Needed 2,400 times a year, this track lines one flank of the aluminium bar in a miniature air slide. It is bonded into a groove 4.4 mm high, 2.6 mm deep and 37.5 mm long, closed by a plate at one end and a washer at the other, both of which must clamp on the bar. A greased strip of six crossed rollers, 3 mm in diameter and 2.9 mm long, is slid in from one end and rolls along the track with its centres 0.4 mm in front of the track's face; one roller may press with about 450 N.

At 450 N a roller presses on the flank with about 2,500 MPa, so the track must be hard and smooth. It has no threads to protect, so plain 100Cr6 is milled, hardened right through to 60 HRC and ground.

The rollers set the V: 90 degrees, and 3 / √2 − 0.4 = 1.72 mm deep. A 1 mm round relief reaches 0.1 mm below the root, so the wheel can finish both flanks. Some 0.8 mm of steel remains behind it, backed by the groove.

The ends of the V are flared, which lets the roller strip slide in without catching. The track is 4.38 mm high, leaving 0.02 mm for the bonding compound. Its length is 37.4 mm, so plate and washer seat on the bar before they touch the track. Chamfers of 0.3 mm on the back edges clear the corners of the groove.

The part in CadQuery (millimetres):

```python
"""Moving track."""

import math
import cadquery as cq

LEAD_IN = 0.3
ROLLER_D = 3
TRACK_H, TRACK_PLAY, TRACK_GAP = 4.4, 0.02, 0.8  # in H8 grooves; retaining compound fills the play
END_PLAY = 0.1  # by which a track is short of its seat, so that plate and washer clamp on the bar
RELIEF_D, RELIEF_BELOW, V_FLARE = 1, 0.1, 0.25  # grinding relief under the root of each V, and the lead-in at its ends
MOVING_TRACK_T = 2.6
BAR_L = 37.5
V_DEPTH = ROLLER_D / math.sqrt(2) - TRACK_GAP / 2
MOVING_TRACK_L = BAR_L - END_PLAY
length = MOVING_TRACK_L
thickness = MOVING_TRACK_T

flare = V_DEPTH + V_FLARE
track = (
    cq.Workplane("YZ")
    .center(0, -thickness / 2)
    .rect(TRACK_H - TRACK_PLAY, thickness)
    .extrude(length)
    .faces("<Z")
    .edges()
    .chamfer(LEAD_IN)
)
groove = (
    cq.Workplane("YZ")
    .polyline([(-V_DEPTH, 0), (0, -V_DEPTH), (V_DEPTH, 0), (0, V_DEPTH)])
    .close()
    .extrude(length)
)
relief = (
    cq.Workplane("YZ")
    .center(0, RELIEF_D / 2 - V_DEPTH - RELIEF_BELOW)
    .circle(RELIEF_D / 2)
    .extrude(length)
)
track = track.cut(groove).cut(relief)
for x in (0, length):
    cone = (
        cq.Workplane("YZ", origin=(x, 0, 0))
        .polyline([(0, -flare), (flare, 0), (0, 0)])
        .close()
        .revolve(360, (0, 0), (0, 1))
    )
    track = track.cut(cone)

result = track
```
